A robot stands on a welded pedestal frame whose open ends must be closed against dust and dropped vials. Design the cover for one end.

- The frame's end is 395 mm wide and 180 mm high. Datum: middle of its lower edge.
- It has M5 threads, 8 mm deep, at x = 0 and ±183.5 mm, at heights of 6 and 174 mm. Welding can shift a thread by 0.5 mm.
- The covers on the frame's flanks are 1.5 mm thick; their raw edges must be hidden too.
- Nothing may stand above or below the frame.
- It comes off whenever the anchor bolts inside are checked.
- Dry packaging hall, wiped with mild cleaner. No load but handling.
- 2,000 a year.

This is a flat closure that is handled, wiped and removed, so I cut it from 1.5 mm stainless 304 by laser. No bends are needed, because the frame supports it along top and bottom.

A width of 395 + 2 × 1.5 = 398 mm would cover the edges of both flank covers only while the sheet sits in the middle. The play in the holes lets it slip 0.75 mm sideways, and half of one raw edge would then show. So the sheet is 0.75 mm wider at each side, 399.5 mm in all. The frame's own height of 180 mm would leave nothing for welding or for the play in the holes: on a frame that comes out 0.5 mm low the sheet would stand out by 0.5 mm, and set carelessly it would stand out by up to 0.75 mm, which the brief forbids. So it ends 0.75 mm short of the frame at both the top and the bottom edge, which makes it 178.5 mm high and leaves 2 mm of sheet outside each hole. The flank covers are as high as the frame too: I ask their designer to take the same 0.75 mm off top and bottom. They must also be set level with this sheet, or their raw edges show above or below it.

Six holes match the threads. They are 6.5 mm for M5 screws, which leaves 0.75 mm all round for the 0.5 mm of welding shift. A 9.5 mm button head still covers the hole. The four corners are rounded by 1 mm for the hands that take it off. The sheet is blackened after its edges are brushed.

CAD program (CadQuery, mm):

```python
"""End skin, drawn lying flat: Y is the height above the datum, and z = 0 lies against the frame."""

import cadquery as cq

CLEAR = {3: 3.4, 4: 4.5, 5: 5.5, 6: 6.6, 8: 9, 10: 11, 12: 13.5, 32: 32.4}
PEDESTAL_W = 395
PEDESTAL_H = 180
PEDESTAL_T = 12
SKIN_T, SKIN_SCREW_INSET = 1.5, 14
END_SKIN_ROW = [k * (PEDESTAL_W / 2 - SKIN_SCREW_INSET) for k in (-1, 0, 1)]

SKIN_PLAY = (CLEAR[5] + 1 - 5) / 2  # the sheet can slip that far on its M5 screws, each way
width = PEDESTAL_W + 2 * (SKIN_T + SKIN_PLAY)  # hides the flank covers' edges wherever it sits
row = END_SKIN_ROW

result = (
    cq.Workplane("XY")
    .center(0, PEDESTAL_H / 2)
    .rect(width, PEDESTAL_H - 2 * SKIN_PLAY)  # never stands above or below the frame
    .extrude(SKIN_T)
    .edges("|Z")
    .fillet(1)
    .faces(">Z")
    .workplane(origin=(0, 0, SKIN_T))
    .pushPoints([(u, z) for u in row for z in (PEDESTAL_T / 2, PEDESTAL_H - PEDESTAL_T / 2)])
    .hole(CLEAR[5] + 1)
)
```
